The driven wheels of a robot vacuum sit in a carrier that swivels in a round opening of the base. This part closes the carrier from below, keeps the axle in and shields the gears from hair. Heights are from the axle's centre line.

- Carrier: a box 19.2 mm square outside and 16.4 mm inside, open downward at height 0. It has holes for 2 mm screws, with 3.8 mm heads, 12.4 mm ahead of the axle and behind it.
- Axle: 2 mm steel, turning at 204 rpm, half of it in the carrier.
- Pinion on the axle, 7.25 mm across.
- Wheels: 20 mm across, 9.9 to 15.3 mm either side of the middle.
- Opening in the base: 37 mm across, lower edge at -4. This part turns with the carrier in it.
- Floor at -10, with grit and hair.
- Load: the robot's weight bears on the carrier; this part holds only axle and wheels when lifted.
- 200,000 a year.

The pinion sets the depth. It reaches 3.6 mm below the axle, so the floor's inner face lies at -4.1, leaving about 0.5 mm. With a 1.5 mm floor the underside is at -5.6, still 4.4 mm above the ground.

The floor is a disc 34 mm across. It lies just below the opening and covers it up to a ring 1.5 mm wide, which leaves little room for hair to climb in. Two cut-outs, 20.6 mm long, let the wheels through. They run out through the disc's rim, so outside each wheel the gap is up to 3.2 mm wide, and hair can still get in there.

On the disc stands a box that matches the carrier's walls, with half-round seats of 2.2 mm for the axle. Load on them is light, so nylon runs on the steel directly. Box and carrier shut the gears in, all but (2.2 - 2) / 2 = 0.1 mm round the axle. Hair that gets in past the wheels can wind on the axle there, and a fine one can creep along it to the gears; to clear it, undo the two screws and take this part off downward.

The screws must not stand out below. Each head sinks into a 4.2 mm counterbore inside a 6.8 mm post and bears 1.5 mm under the joint. Everything opens up or down, the axle's half-round seats too, so a plain two-plate mould makes it.

CAD program (build123d, mm):

```python
"""Carrier cover. Here z = 0 is the ground, 10 mm below the axle's centre line."""

from math import radians, tan
from build123d import *

THIN = 1.5
DRAFT = 1.0
RUN_BORE = 2.2
SMALL_CLEAR = 2.3
TYRE_D = 20
AXLE_Z = TYRE_D / 2
CARRIER_W = 19.2
CARRIER_L = 19.2
CARRIER_SCREW_Y = 12.4
GUARD_D, GUARD_Z = 34, 4.4
UP = (Align.CENTER, Align.CENTER, Align.MIN)
CUT = Mode.SUBTRACT


def oblong(w, l, corner=0, at=(0, 0)):
    with BuildSketch() as sketch:
        with Locations(at):
            RectangleRounded(w, l, corner) if corner else Rectangle(w, l)
    return sketch.sketch


def tapered(sketch, root_z, tip_z, angle=DRAFT, tip_r=0):
    """A drafted prism that has the sketch's size at root_z and narrows toward tip_z, where its edges may be rounded."""
    pull = Plane((0, 0, root_z), z_dir=(0, 0, tip_z - root_z))
    with BuildPart() as body:
        extrude(Pos(0, 0, root_z) * sketch, amount=abs(tip_z - root_z), dir=pull.z_dir)
        draft([face for face in body.faces() if abs(face.normal_at().Z) < 0.5], pull, angle)
        if tip_r:
            fillet(level(body, tip_z).edges(), tip_r)
    return body.part


def level(body, z):
    """The largest flat face at height z."""
    return body.faces().filter_by(Plane.XY).filter_by_position(Axis.Z, z - 0.01, z + 0.01).sort_by(SortBy.AREA)[-1]


def post(d, root_z, tip_z, angle=DRAFT, mode=Mode.ADD):
    """A boss or a cored hole, d across at its tip."""
    height = abs(tip_z - root_z)
    with Locations(Plane((0, 0, root_z), z_dir=(0, 0, tip_z - root_z))):
        Cone(d / 2 + height * tan(radians(angle)), d / 2, height, align=UP, mode=mode)


def disc(d, z0, z1, mode=Mode.ADD):
    with Locations((0, 0, z0)):
        Cylinder(d / 2, z1 - z0, align=UP, mode=mode)


def axle_seat():
    with Locations((0, 0, AXLE_Z)):
        Cylinder(RUN_BORE / 2, CARRIER_W + 2, rotation=(0, 90, 0), mode=CUT)


floor_z, seat_z = GUARD_Z + THIN, AXLE_Z - THIN
with BuildPart() as cover:
    with BuildSketch(Plane.XY.offset(GUARD_Z)):
        Circle(GUARD_D / 2)
        with GridLocations(CARRIER_W + 10, 1, 2, 1):
            RectangleRounded(10, TYRE_D + 0.6, 1, mode=CUT)
    extrude(amount=THIN)
    add(tapered(oblong(CARRIER_W - 0.1, CARRIER_L, 3), floor_z, AXLE_Z))
    with GridLocations(1, 2 * CARRIER_SCREW_Y, 1, 2):
        post(6.8, floor_z, AXLE_Z)
        post(4.2, GUARD_Z, seat_z, mode=CUT)
        disc(SMALL_CLEAR, seat_z, AXLE_Z, CUT)
    add(tapered(oblong(CARRIER_W - 2.8, CARRIER_L - 2.8, 1.6), AXLE_Z, floor_z), mode=CUT)
    axle_seat()

result = cover.part
```
